- A wheelchair's tray hangs on a 16 mm rod that slides and turns in a guide on the armrest. This part, at the rod's rear end, limits both movements.
- Slide: 200 mm forward, ended against the guide's rear face, which is 25 mm wide.
- Fold: 110 degrees, up and outward, from the closed tray. It must stop there wherever the tray has been slid.
- The armrest's side is a flat steel face, parallel to the rod and 12.5 mm inboard of its axis. Along the slide it reaches at least 16 mm below the axis. An armrest plate lies 12.5 mm above the axis; it and the pad on it end at least 2.5 mm inboard of the axis.
- At the end of the fold the tray's weight turns the rod with about 5 N m.
- It has to come off again, so that the rod can be drawn out.
- 400 a year, used outdoors.

The armrest's flat side runs along the whole slide, so I use it as the fold's stop. A heel on the rod then meets it at any position.

The dog is a 12 mm S355 plate, cut by laser and reamed to 16 mm for the rod. Black zinc plating keeps it from rusting on to rod and pin, and the reamer leaves room for the plating. Its round hub has a 12 mm radius and clears the armrest by 0.5 mm. The heel, a 3 mm radius centred 15 mm from the axis, points outward and 19 degrees down when the tray is closed. After 110 degrees it touches the flat face, 11.6 mm below the axis, where 5 N m press it with about 430 N.

A 4 mm cross hole takes a pin through hub and rod. The torque shears it with about 25 MPa, and it can be driven out. The flat front face of the hub ends the slide against the guide.

CAD program (CadQuery, mm):

```python
"""Tray dog."""

import math
import cadquery as cq

TRAY_FOLD = 110
PLATE, GAP = 8, 1
LAYER = PLATE + GAP
ARM_PLATE_Y = 225
ARM_Y = ARM_PLATE_Y + LAYER
TRAY_AXIS = (254.5, 53.5)
TRAY_DOG = 12
CROSS_PIN = 4
TRAY_ROD_D = 16


def polar(radius, angle, centre=(0, 0)):
    return (centre[0] + radius * math.cos(math.radians(angle)), centre[1] + radius * math.sin(math.radians(angle)))


ARM_FACE = ARM_Y + PLATE
TRAY_HUB = 12


def make_tray_dog():
    """About the tray's rod, x outward. It ends the slide, and wherever the tray is slid, its heel meets the arm bar at the end of the fold."""
    reach = TRAY_HUB + 3
    way = TRAY_FOLD - math.degrees(math.acos((3 + ARM_FACE - TRAY_AXIS[0]) / reach))
    heel = polar(reach, way)
    half = math.degrees(math.acos((TRAY_HUB - 3) / reach))
    pin = cq.Workplane("XZ", origin=(0, 0, TRAY_DOG / 2)).circle(CROSS_PIN / 2).extrude(reach, both=True)
    return (
        cq.Workplane("XY")
        .moveTo(*polar(TRAY_HUB, way + half))
        .threePointArc(polar(TRAY_HUB, way + 180), polar(TRAY_HUB, way - half))
        .lineTo(*polar(3, way - half, heel))
        .threePointArc(polar(3, way, heel), polar(3, way + half, heel))
        .close()
        .moveTo(0, 0)
        .circle(TRAY_ROD_D / 2)
        .extrude(TRAY_DOG)
        .cut(pin)
    )


result = make_tray_dog()
```
